An assembly cell drops failed parts into a bin in its base. This panel closes the front around that bin, so that rejects can't be taken out without a key.

Datum: the cell's centre plane (x, right positive), the underside of a 50 mm deep cross rail (z) and the rail's rear face.
- Rail: M5 threads in its underside at x -120, 200 and 550, 25 mm in front of its rear face.
- Divider: M5 thread at x -145, z -80, directly behind the panel.
- Sideways room: x -180 to 600.
- Bin: x 147 to 447, z -333 to -163, front 11 mm behind the rail's rear face. It slides out forwards.
- M16 quarter-turn lock at x 209, z -120. Its catch hangs in front of the bin's rim and holds the bin.
- Left of x 490, everything below z -333 stays free for other bins. Right of it the base's front is open, down to the floor at z -513.
- Must come off from outside if a part jams.
- Indoor, wiped daily; 12 a year.

The panel carries itself and a lock, and through the lock's catch also the pull on a locked bin, 166 mm below the rail. That pull sets its thickness. A tug of 200 N puts 33 N m on the flange, most of it at the screw at x 200, where some 110 mm of the flange's length carries it. In 1.5 mm stainless 304 that would be 33 200 / (110 x 1.5² / 6) = 800 MPa, and 304 yields at about 210. The panel would fold forwards and let the bin out. So it is 3 mm thick, which brings the stress down to 200 MPa. Its rear face lies against the divider, 1.5 mm behind the rail's rear face. Laser cutting and two bends make it without tooling, and it needs no paint to be wiped.

It spans x -180 to 594, leaving 6 mm to the leg, and hangs 315 mm down from the rail, but at its right end almost to the floor. The top flange turns forwards, under the rail. All three of its screws can then be reached from the front, which is what makes the panel removable when a part is jammed behind it. A fourth screw ties the left edge to the divider.

If the panel ended at the same height everywhere, a gap 110 mm wide and 198 mm high would stay open under it right of x 490, and an arm could reach up through it into the bin. So it runs on down there, from x 496 to 594, to 1 mm above the floor. Hanging free, this tail would give way: 200 N at its lower end, 512 mm below the rail, would put 102 N m on the flange, three times as much as the tug on the bin. It therefore ends in a foot that turns forwards, over the base's front sill, and a fifth screw holds the foot from above. Washers take up the 1 mm under it.

That screw needs an M5 thread in the top of the sill and a 6.5 mm hole in the floor above it, both at x 558 and 25 mm in front of the rail's rear face. They are asked of the designers of the base and the floor.

The opening for the bin is 320 mm wide and 170 mm high, open at the bottom. That leaves 10 mm on each side of the bin and 18 mm above its rim. The screw holes are 6.5 mm for M5, since the threads sit on three different neighbours. The lock gets a 16.3 mm hole.

The part in CadQuery (millimetres):

```python
"""Front panel. Its z starts at its lower edge beside the bin, 315 below the rail's underside; x and y start at the brief's datum, with y to the rear.

Heights among the constants count from the ground under the cell, where the rail's underside is at 660.
"""

import math
import cadquery as cq

LOOSE = 6.5  # for M5 across bends and in long panels
THIN = 1.5  # from the rail's rear face back to the divider
THICK = 3  # the sheet, which must hold a locked bin against a tug
BASE_W = 1300
TUBE = 50
LONG_SPAN = BASE_W - 2 * TUBE
EYE_Z = 685
DIVIDER_X = -180
BIN_W = 300
BIN_H = 170
REJECT_X = 297
PANEL_Z = 345
TAIL_X, FOOT_X, FOOT_Z = 496, 522, 148  # the right end runs down to the floor; its foot keeps clear of the foot of the bin's shelf
PANEL_TOP_SCREWS, PANEL_FACE_SCREW, BIN_LOCK = (-120, 200, 550), (-145, 580), (209, 540)


def fold(x0, x1, z, out, t, length):
    """A flange to the front from the sheet's edge at z, with its bend, which has an inside radius of one thickness; out is 1 at an upper edge, -1 at a lower one."""
    y = THIN - 2 * t  # the bend's centre
    s = math.sqrt(0.5)
    return (
        cq.Workplane("YZ", origin=(x0, 0, 0))
        .moveTo(y + 2 * t, z)
        .threePointArc((y + 2 * t * s, z + out * 2 * t * s), (y, z + out * 2 * t))
        .lineTo(y - length, z + out * 2 * t)
        .lineTo(y - length, z + out * t)
        .lineTo(y, z + out * t)
        .threePointArc((y + t * s, z + out * t * s), (y + t, z))
        .close()
        .extrude(x1 - x0)
    )


left, right, top = DIVIDER_X, LONG_SPAN / 2 - 6, EYE_Z - TUBE / 2 - PANEL_Z
foot = FOOT_Z - PANEL_Z
bin_left, bin_right = REJECT_X - BIN_W / 2 - 10, REJECT_X + BIN_W / 2 + 10

panel = (
    cq.Workplane("XZ", origin=(0, THIN, 0))
    .polyline(
        [
            (left, 0),
            (bin_left, 0),
            (bin_left, BIN_H),
            (bin_right, BIN_H),
            (bin_right, 0),
            (TAIL_X, 0),
            (TAIL_X, foot + 2 * THICK),
            (right, foot + 2 * THICK),
            (right, top - 2 * THICK),
            (left, top - 2 * THICK),
        ]
    )
    .close()
    .pushPoints([(PANEL_FACE_SCREW[0], PANEL_FACE_SCREW[1] - PANEL_Z)])
    .circle(LOOSE / 2)
    .pushPoints([(BIN_LOCK[0], BIN_LOCK[1] - PANEL_Z)])
    .circle(16.3 / 2)
    .extrude(THICK)
)
panel = panel.union(fold(left, right, top - 2 * THICK, 1, THICK, 35))
panel = panel.union(fold(FOOT_X, right, foot + 2 * THICK, -1, THICK, 35))

top_holes = (
    cq.Workplane("XY", origin=(0, -TUBE / 2, top))
    .pushPoints([(x, 0) for x in PANEL_TOP_SCREWS])
    .circle(LOOSE / 2)
    .extrude(-THICK)
)
foot_hole = (
    cq.Workplane("XY", origin=((FOOT_X + right) / 2, -TUBE / 2, foot + THICK))
    .circle(LOOSE / 2)
    .extrude(-THICK)
)

result = panel.cut(top_holes).cut(foot_hole)
```
